- Holds a panel instrument to its panel, with a nut behind.
- Datum: the instrument's mounting face, on an ABS flange. The stud is moulded into a pad there, 7.6 mm across and 2.5 mm thick.
- At one of the two places a blind screw hole ends 2.2 mm in front of the mounting face, 1.6 mm off the stud's axis. Keep at least 0.5 mm of plastic.
- Panel: 1 to 3 mm thick, with a 3.2 mm hole.
- Behind it: M3 washer and lock washer, 0.5 mm each, and a 2.4 mm nut.
- The nut is tightened to 0.5 Nm. The joint must stay tight for years at up to 50 °C, although ABS creeps.
- Two an instrument, 400,000 a year.

A joint that clamps plastic slackens, so the clamping path is all metal. The stud has a 4.4 mm shoulder that ends flush with the mounting face, and the nut pulls the panel against it. At 0.5 Nm the pull is about 830 N. The ring between the panel's 3.2 mm hole and the shoulder's 4.1 mm face carries 160 MPa, which calls for steel: cold-headed C10C, zinc plated.

The shoulder is 0.6 mm high, and behind it a head of 5.6 x 0.9 mm has to resist turning. A smooth head would have only friction to hold it against the nut's 0.5 Nm, and could spin in the ABS. So the head has a straight knurl of 0.5 mm pitch, 5.6 mm over the crests and 0.25 mm deep. Over the knurl's 0.6 mm of full diameter the ABS in its grooves sees about 18 MPa of shear. Together they are 1.5 mm deep, which leaves 0.7 mm of plastic under the screw hole.

The shank is 8 mm long. A 3 mm panel, the washers and the nut take 6.4 mm, and the pointed end helps the nut to start.

The model, in FreeCAD:

```python
"""Mounting stud. Its shoulder lies flush with the flange, so that the nut clamps the panel on steel."""

import FreeCAD as App
import Part
from FreeCAD import Vector

STUD_D = 3
STUD_POINT = 0.3
STUD_EDGE = 0.15
STUD_L = 8
STUD_SHOULDER, STUD_HEAD = (4.4, 0.6), (5.6, 0.9)  # diameter, height
KNURL_GROOVES, KNURL_DEPTH = 35, 0.25  # 90 degree grooves at a pitch of 0.5 round the head


def stud_profile(shank_d, length, steps):
    """Half outline: a pointed shank under z = 0, and above it steps of (diameter, height) with broken edges."""
    points, r, z = [(0, -length), (shank_d / 2 - STUD_POINT, -length), (shank_d / 2, STUD_POINT - length)], shank_d / 2, 0
    for d, height in steps:
        if d / 2 > r:
            points += [(r, z), (d / 2 - STUD_EDGE, z), (d / 2, z + STUD_EDGE)]
        else:
            points += [(r, z - STUD_EDGE), (r - STUD_EDGE, z), (d / 2, z)]
        r, z = d / 2, z + height
    return points + [(r, z - STUD_EDGE), (r - STUD_EDGE, z), (0, z)]


length = STUD_L
steps = [STUD_SHOULDER, STUD_HEAD]

points = [Vector(x, 0, z) for x, z in stud_profile(STUD_D, length, steps)]
profile = Part.Face(Part.makePolygon(points + points[:1]))
body = profile.revolve(Vector(0, 0, 0), Vector(0, 0, 1), 360)

# The straight knurl takes the nut's torque; its grooves pass clear of the shoulder
head_r = STUD_HEAD[0] / 2
corners = [
    Vector(head_r + KNURL_DEPTH, 0, 0),
    Vector(head_r, KNURL_DEPTH, 0),
    Vector(head_r - KNURL_DEPTH, 0, 0),
    Vector(head_r, -KNURL_DEPTH, 0),
]
groove = Part.Face(Part.makePolygon(corners + corners[:1])).extrude(Vector(0, 0, length))
grooves = [
    groove.rotated(Vector(0, 0, 0), Vector(0, 0, 1), i * 360 / KNURL_GROOVES)
    for i in range(KNURL_GROOVES)
]

result = body.cut(grooves)
Part.show(result)
```
